Between the stator housing and the rear housing of a 55 mm square servo motor lies a holding brake, and this piece encloses it. The two housings stand 26.7 mm apart, and each offers a 50 mm bore at least 4.6 mm deep. Brake and lead sockets fill a 44 mm circle. Four M3 screws run straight through from rear to front at (±17.5, -22.6) and (±22.6, 17.5) from the axis, seen from the rear with x to the right and y up, and clamp all three housings together. The angle is set by 2 mm dowels, 6 mm long, that stand 3 mm out of the piece that holds them: one stands out of the front neighbour at (23.8, -13.3), and one must be held here for the rear neighbour at (-23.8, -13.3). The joints must keep dust out and keep the shaft's bearings in line. 4,000 are needed a year.

It is a short ring with a spigot at each end, die cast in A380 and turned only on the spigots and joint faces. The spigots are 50 mm less 0.04 mm of play and 4.5 mm long, each with a groove for a 1.5 mm O-ring.

The cast bore is 44.4 mm at its narrowest and opens both ways with its draft, so it clears the brake without machining. Under the rear O-ring groove this leaves a wall of about 1 mm.

Solid corners would be thick lumps in a thin casting. Pockets hollow them from both ends and leave a 3 mm web, through which the 3.4 mm screw holes are drilled. The rear dowel is held in a reamed hole; the front one enters a looser 2.2 mm hole, since the spigots centre.

CAD program (CadQuery, mm):

```python
"""Middle housing. Z is the motor's axis and points to the rear, from the front joint face; Y is up."""

from math import hypot, radians, tan
import cadquery as cq

FRAME = 55
CORNER_R = 4.5
MIDDLE_L = 26.7
SCREW_OUT = 22.6
SCREW_IN = 17.5
COVER_SCREWS = [(SCREW_IN, SCREW_OUT), (-SCREW_IN, SCREW_OUT), (-SCREW_OUT, -SCREW_IN), (SCREW_OUT, -SCREW_IN)]
STOCK = 0.6
DRAFT = 0.5
SWING_R = 40                                         # clears the corners of a casting on the lathe
LARGE_SPIGOT = 50
SPIGOT_L = 4.5
SPIGOT_WALL = 2.5
SPIGOT_PLAY = 0.04
SEAL_GROOVE_AT = 1.3
SEAL_GROOVE_W = 2
SEAL_GROOVE_DEPTH = 1.25
CLEAR_D = 3.4
DRILL_POINT = 140
TIE_SCREWS = [(x, -y) for x, y in COVER_SCREWS]
DOWEL_D = 2
DOWEL_DEPTH = 3.5
SOCKET_D = 2.2
DOWEL_OUT = 23.8
DOWEL_Y = -13.3
MIDDLE_DOWEL = (DOWEL_OUT, DOWEL_Y)
REAR_DOWEL = (-DOWEL_OUT, DOWEL_Y)
CORNER_POCKET_W = 4.8
POCKET_DRAFT = 2
CAST_R = 0.8


def half_section(outline):
    """Radius and height, to revolve about Z."""
    return cq.Workplane("XZ").polyline(outline).close()


def corner_pockets(face, floor):
    """The cores that hollow the corners. Each is symmetric about the diagonal, so one shape takes the corner's screw on either side."""
    start = face - STOCK
    middle = (SCREW_OUT + SCREW_IN) / 2
    length = hypot(SCREW_OUT - SCREW_IN, SCREW_OUT - SCREW_IN) + CORNER_POCKET_W
    return (
        cq.Workplane("XY", origin=(0, 0, start))
        .polarArray(hypot(middle, middle), 45, 360, 4)
        .slot2D(length, CORNER_POCKET_W, 90)
        .extrude(floor - start, taper=POCKET_DRAFT)
        .faces(">Z").edges().fillet(CAST_R)
    )


def point_length(d):
    return d / 2 / tan(radians(DRILL_POINT / 2))


def dowel_hole():
    """Reamed 2 H7 from z = 0 downward, with a lead-in."""
    r, bottom = DOWEL_D / 2, DOWEL_DEPTH + 0.6
    return half_section([(0, 0), (r + 0.3, 0), (r, -0.3), (r, -DOWEL_DEPTH), (r - 0.05, -DOWEL_DEPTH), (r - 0.05, -bottom), (0, -bottom - point_length(DOWEL_D))]).revolve()


def dowel_socket():
    """Takes a dowel's free end with play: the spigot centres, the dowel only clocks."""
    r = SOCKET_D / 2
    return half_section([(0, 0), (r + 0.3, 0), (r, -0.3), (r, -DOWEL_DEPTH), (0, -DOWEL_DEPTH - point_length(SOCKET_D))]).revolve()


def spigot(d, shoulder, way):
    """From the shoulder to the chamfered end of a spigot with its O-ring groove; way is +1 toward the rear."""
    r, floor, groove_end = (d - SPIGOT_PLAY) / 2, d / 2 - SEAL_GROOVE_DEPTH, SEAL_GROOVE_AT + SEAL_GROOVE_W
    steps = [(SWING_R, 0), (r, 0), (r, SEAL_GROOVE_AT), (floor, SEAL_GROOVE_AT), (floor, groove_end), (r, groove_end), (r, SPIGOT_L - 0.4), (r - 0.4, SPIGOT_L)]
    return [(radius, shoulder + way * z) for radius, z in steps]


MIDDLE_BORE = LARGE_SPIGOT - 2 * SPIGOT_WALL - 0.6   # at the parting
MIDDLE_WEB = 3                                       # between the corner pockets


def middle_casting():
    front, rear = -SPIGOT_L - STOCK, MIDDLE_L + SPIGOT_L + STOCK
    bore = [(MIDDLE_BORE / 2 + abs(z + STOCK) * tan(radians(draft)), z) for z, draft in ((front, 3), (-STOCK, 0), (rear, 1))]
    square = cq.Sketch().rect(FRAME, FRAME).vertices().fillet(CORNER_R).reset()
    spigots = cq.Workplane("XY", origin=(0, 0, front)).circle(LARGE_SPIGOT / 2 + STOCK).extrude(rear - front)
    pockets = corner_pockets(-STOCK, (MIDDLE_L - MIDDLE_WEB) / 2)
    return (
        cq.Workplane("XY", origin=(0, 0, -STOCK))
        .placeSketch(square)
        .extrude(MIDDLE_L + 2 * STOCK, taper=DRAFT)
        .union(spigots)
        .cut(half_section([(0, front), *bore, (0, rear)]).revolve())
        .cut(pockets)
        .cut(pockets.mirror("XY", (0, 0, MIDDLE_L / 2)))
    )


outline = [(0, -SPIGOT_L), *spigot(LARGE_SPIGOT, 0, -1)[::-1], *spigot(LARGE_SPIGOT, MIDDLE_L, 1), (0, MIDDLE_L + SPIGOT_L)]
housing = (
    middle_casting()
    .intersect(half_section(outline).revolve())
    .cut(cq.Workplane("XY").pushPoints(TIE_SCREWS).circle(CLEAR_D / 2).extrude(MIDDLE_L))
    .cut(dowel_socket().rotate((0, 0, 0), (1, 0, 0), 180).translate((*MIDDLE_DOWEL, 0)))
    .cut(dowel_hole().translate((*REAR_DOWEL, MIDDLE_L)))
)

result = housing
```
